A ducted camera drone needs a propeller that turns anticlockwise, seen from above. It must give 14 N at 21,000 rpm for about 0.2 N m, and survive 26,000 rpm when it unloads.

Interfaces, with heights from the motor's seat:
- Diameter 127 mm, in a duct of about 133 mm bore.
- Seat 13.5 mm across, with shallow grooves for grip.
- Shaft 5 mm, plain up to 6 mm, then threaded M5 up to 16 mm.
- Lock nut 7.5 mm high with a 13 mm flange; its whole height must be on the shaft.

It has to run true and be cheap to replace after a crash. Volume: 800 a year, besides spares.

Lift sets the blade count. With 14 mm chords, six blades need a mean lift coefficient of about 0.7 at 21,000 rpm; three would need 1.4, near stall.

It is moulded in polycarbonate, which is tough. A blade of even section sees ρω²(R² - r²)/2 = 18 MPa at 26,000 rpm, against a yield of about 60. The roots still thicken into the hub, where bending adds to the pull. Outboard the blade is about 1.4 mm thick and ends in a 0.4 mm land, so that the mould fills.

The 14 mm hub covers the grooved seat. It is 8 mm high: more than the 6 mm of plain shank, so the nut can clamp it, and low enough for the nut to end at 15.5 mm. The bore is reamed to 5.03 mm to centre on the shank. Six small holes from below even out the hub's walls. Tips have 3 mm corner radii.

The model, in CadQuery:

```python
"""Propeller CCW."""

from math import cos, radians, sin, tan
import cadquery as cq

MOULD_DRAFT = 0.7
PROP_D, BLADES = 127, 6
PROP_HUB_D, PROP_HUB_H, PROP_BORE = 14, 8, 5.03  # reamed, to centre on the shaft's plain shank
PROP_CORE_D, PROP_CORE_R, PROP_CORE_H = 1.6, 4.75, 4.6  # cored from below
BLADE_ROWS = [(5.5, 2.7, -3.7, 5.6, 1.8, 4.2), (9, 2.5, -3.2, 5.8, 1.4, 3.1), (14, 3.1, -3.7, 6.1, 1.1, 2.3), (20, 4.1, -4.6, 6.4, 0.9, 1.7), (29, 5.9, -5.6, 6.7, 0.8, 1.3),
              (38, 6.9, -6.5, 6.6, 0.9, 1.15), (47, 6.4, -8, 6.3, 1.2, 1.1), (56, 3.9, -10.2, 5.7, 1.7, 1.1), (65, -0.8, -12.9, 5, 2.2, 1.1)]
BLADE_TRIM = [(0, -10), (50, -10), (66, -14), (66, -1.8), (40, 13), (0, 13)]
CAMBER, TIP_R = 0.04, 3
NOSE, FULL, LAND = 0.15, 0.5, 0.4  # the aerofoil stays full to a land at its trailing edge, so that it fills


def polar(r, angle):
    return r * cos(radians(angle)), r * sin(radians(angle))


def camber_point(row, u, hand):
    """On a blade's middle line: u is 1 at the leading edge and -1 at the trailing edge."""
    r, lead, trail, high, low, _ = row
    return cq.Vector(r, hand * (lead + trail + u * (lead - trail)) / 2, (high + low + u * (high - low)) / 2 + CAMBER * (lead - trail) * (1 - u * u))


def blade(hand):
    sections = []
    for row in BLADE_ROWS:
        around = [(*polar(1, a), sin(radians(a / 2))) for a in range(-180, 181, 30)]
        points = [camber_point(row, u, hand) + cq.Vector(0, 0, row[5] / 2 * v * (1 + NOSE * u + FULL * u * u) + LAND / 2 * w) for u, v, w in around]
        sections.append(cq.Wire.assembleEdges([cq.Edge.makeSpline(points, parameters=list(range(len(points)))), cq.Edge.makeLine(points[-1], points[0])]))
    # the tip follows the duct, with round corners
    plan = (
        cq.Workplane("XY")
        .polyline([(x, hand * y) for x, y in BLADE_TRIM])
        .close()
        .extrude(2 * PROP_HUB_H)
        .intersect(cq.Workplane("XY").circle(PROP_D / 2).extrude(2 * PROP_HUB_H))
        .edges("|Z")
        .filter(lambda e: e.Center().x > PROP_D / 2 - 3)
        .fillet(TIP_R)
    )
    return cq.Workplane(obj=cq.Solid.makeLoft(sections)).intersect(plan)


def propeller(hand):
    """hand is 1 for a propeller that turns anticlockwise seen from above, -1 for its mirror image."""
    one, lean = blade(hand), PROP_HUB_H * tan(radians(MOULD_DRAFT))
    prop = cq.Workplane(obj=cq.Solid.makeCone(PROP_HUB_D / 2, PROP_HUB_D / 2 - lean, PROP_HUB_H))
    for i in range(BLADES):
        prop = prop.union(one.rotate((0, 0, 0), (0, 0, 1), i * 360 / BLADES))
    prop = prop.cut(cq.Workplane("XY").circle(PROP_BORE / 2).extrude(2 * PROP_HUB_H, both=True))
    for i in range(BLADES):
        centre = cq.Vector(*polar(PROP_CORE_R, (i + 0.5) * 360 / BLADES), 0)
        prop = prop.cut(cq.Solid.makeCone(PROP_CORE_D / 2, PROP_CORE_D / 2 - PROP_CORE_H * tan(radians(MOULD_DRAFT)), PROP_CORE_H, centre))
    return prop


result = propeller(1)
```
